Press unit and camera of a bonding machine sit on one part, fixed to the vertical slide. Datum: press axis x 0; z 0 at the optics bracket's underside; mm.

- Slide, behind: M5 from the front at x −37 and 89, z 110 and 186. Its dowels, 6 mm and 10 proud, are at (−37, 90) and (89, 148); their distance varies by 0.1.
- Screwed on from the front, M3: guide rail at x 0, z 27, 67, 107; sensor at (27, 112); sockets at x 48 and 68, z 97.
- Screwed on from behind: spring yoke, M5, x ±14, z 130.5; optics bracket, 62 wide at its mounting face, M5, x 115 and 143, z 7; camera, M4, x 129, z 70 and 90. The slide covers part of the rear.
- Cable guide on top: M4 from above at x 0 and 110.
- The spring lifts the yoke with 530 N, 50 in front.
- 60 a year.

Camera and press must keep their distance, so both go on a single 12 mm plate of 6061-T6, milled and anodised. It's 206 mm wide and 204 high, from x −46, just past the slide's screws, to x 160, level with the optics bracket's edge.

The spring's 530 N acts 62 mm ahead of the slide's face, which makes 33 N m. Across slide screws 76 mm apart that is about 215 N for each of the upper or lower pair, which M5 holds easily.

Twelve millimetres covers the 10 mm dowels. One enters a reamed hole, the other a slot 8 × 6 mm that points at the first and takes up the 0.1 mm scatter. Both are cut in one set-up.

Screws from behind are counterbored so that the plate still lies flat on the slide. The M3 threads go right through. The two M4 threads in the top edge are drilled in a jig.

The model, in build123d:

```python
"""Head plate."""

from build123d import *

DOWN = (0, 0, -1)
FRONT = (0, -1, 0)
BACK = (0, 1, 0)
PITCH = {3: 0.5, 4: 0.7, 5: 0.8, 6: 1, 8: 1.25, 10: 1.5, 12: 1.75}
CLEAR = {3: 3.4, 4: 4.5, 5: 5.5, 6: 6.6, 8: 9, 10: 11}
CAP_HEAD = {3: 5.5, 4: 7, 5: 8.5, 6: 10, 8: 13, 10: 16}  # ISO 4762
DOWEL_SLOT = (8, 6)  # H7 across; along the line of two dowels it takes up the scatter of their distance
OVERRUN = 8
NUT_START = 62 + OVERRUN
RUNNER_X = (6, 82)
SENSOR_SCREW_X = 12
Z_SHIFT = 34
Z_MODULE_X = 60
Z_MODULE_Z = 918
HEAD_ON_SADDLE, HEAD_DOWELS = (-50, 76), [(-14, 76), (44, -50)]
HEAD_X = 21
HEAD_PLATE_X = (-46, 160)
HEAD_PLATE_Z = (918, 1122)
HEAD_PLATE_T = 12
FLOAT_RAIL_Z = (945, 985, 1025)
YOKE_Z = 1040
YOKE_T = 17
HEAD_SCREW_X = 14
PLUG_X = (48, 68)
PLUG_Z = 1005
PLUG_SIZE = (16, 20, 8)
FLOAT_SWITCH = (15, 1030)
OPTICS_X = 129
OPTICS_T = 14
LEAD_SCREW_X = (0, 110)
CAMERA_SCREW_Z = (988, 1008)


def both(value):
    return (-value, value)


def grid(xs, ys, zs):
    """Every point that the coordinates give; each is one number or several."""
    xs, ys, zs = (v if isinstance(v, (tuple, list, range)) else (v,) for v in (xs, ys, zs))
    return [(x, y, z) for x in xs for y in ys for z in zs]


def block(xs, ys, zs, r=0, mode=Mode.ADD):
    """A rectangle, with corner radius r, extruded along z."""
    (x0, x1), (y0, y1), (z0, z1) = sorted(xs), sorted(ys), sorted(zs)
    with BuildSketch(Plane.XY.offset(z0)) as plan:
        with Locations(((x0 + x1) / 2, (y0 + y1) / 2)):
            RectangleRounded(x1 - x0, y1 - y0, r) if r else Rectangle(x1 - x0, y1 - y0)
    extrude(plan.sketch, z1 - z0, mode=mode)


def boss(d, points, way, length, mode=Mode.ADD):
    with Locations(*[Plane(p, z_dir=way) for p in points]):
        Cylinder(d / 2, length, align=(Align.CENTER, Align.CENTER, Align.MIN), mode=mode)


def drill(d, points, way, depth):
    boss(d, points, way, depth, Mode.SUBTRACT)


def tap(d, points, way, depth):
    """Blind threads, with the tap drill three pitches deeper."""
    drill(d, points, way, depth)
    drill(round(d - PITCH[d], 1), points, way, depth + 3 * PITCH[d])


def counterbore(d, points, way, depth, sunk=None):
    drill(CLEAR[d], points, way, depth)
    drill(CAP_HEAD[d] + 1, points, way, sunk or d + 0.5)


def hole_and_slot(points, way, depth):
    """For two dowels: a reamed hole for the first, and for the second a slot that points at it."""
    first, second = points
    drill(DOWEL_SLOT[1], [first], way, depth)
    with BuildSketch(Plane(second, Vector(second) - Vector(first), way)) as slot:
        SlotOverall(*DOWEL_SLOT)
    extrude(slot.sketch, depth, dir=way, mode=Mode.SUBTRACT)


def on_head(points):
    """Points of the vertical slide as x from the press axis and z above the floor."""
    return [(Z_MODULE_X - HEAD_X - y, Z_MODULE_Z + NUT_START + Z_SHIFT + x) for x, y in points]


HEAD_SCREWS = on_head([(x, y) for x in RUNNER_X for y in HEAD_ON_SADDLE])
YOKE_SCREWS = [(x, YOKE_Z + YOKE_T / 2) for x in both(HEAD_SCREW_X)]
OPTICS_SCREWS = [(OPTICS_X + x, HEAD_PLATE_Z[0] + OPTICS_T / 2) for x in both(HEAD_SCREW_X)]

t, low = HEAD_PLATE_T, HEAD_PLATE_Z[0]
with BuildPart() as p:
    block(HEAD_PLATE_X, (0, t), (0, HEAD_PLATE_Z[1] - low))
    drill(CLEAR[5], [(x, 0, z - low) for x, z in HEAD_SCREWS], BACK, t)
    hole_and_slot([(x, 0, z - low) for x, z in on_head(HEAD_DOWELS)], BACK, t)
    drill(3, [(0, 0, z - low) for z in FLOAT_RAIL_Z] + grid(PLUG_X, 0, PLUG_Z + PLUG_SIZE[1] / 2 - low), BACK, t)
    drill(3, [(FLOAT_SWITCH[0] + SENSOR_SCREW_X, 0, FLOAT_SWITCH[1] - low)], BACK, t)
    tap(4, grid(LEAD_SCREW_X, t / 2, HEAD_PLATE_Z[1] - low), DOWN, 9)
    counterbore(5, [(x, t, z - low) for x, z in YOKE_SCREWS + OPTICS_SCREWS], FRONT, t)
    counterbore(4, [(OPTICS_X, t, z - low) for z in CAMERA_SCREW_Z], FRONT, t)

result = p.part
```
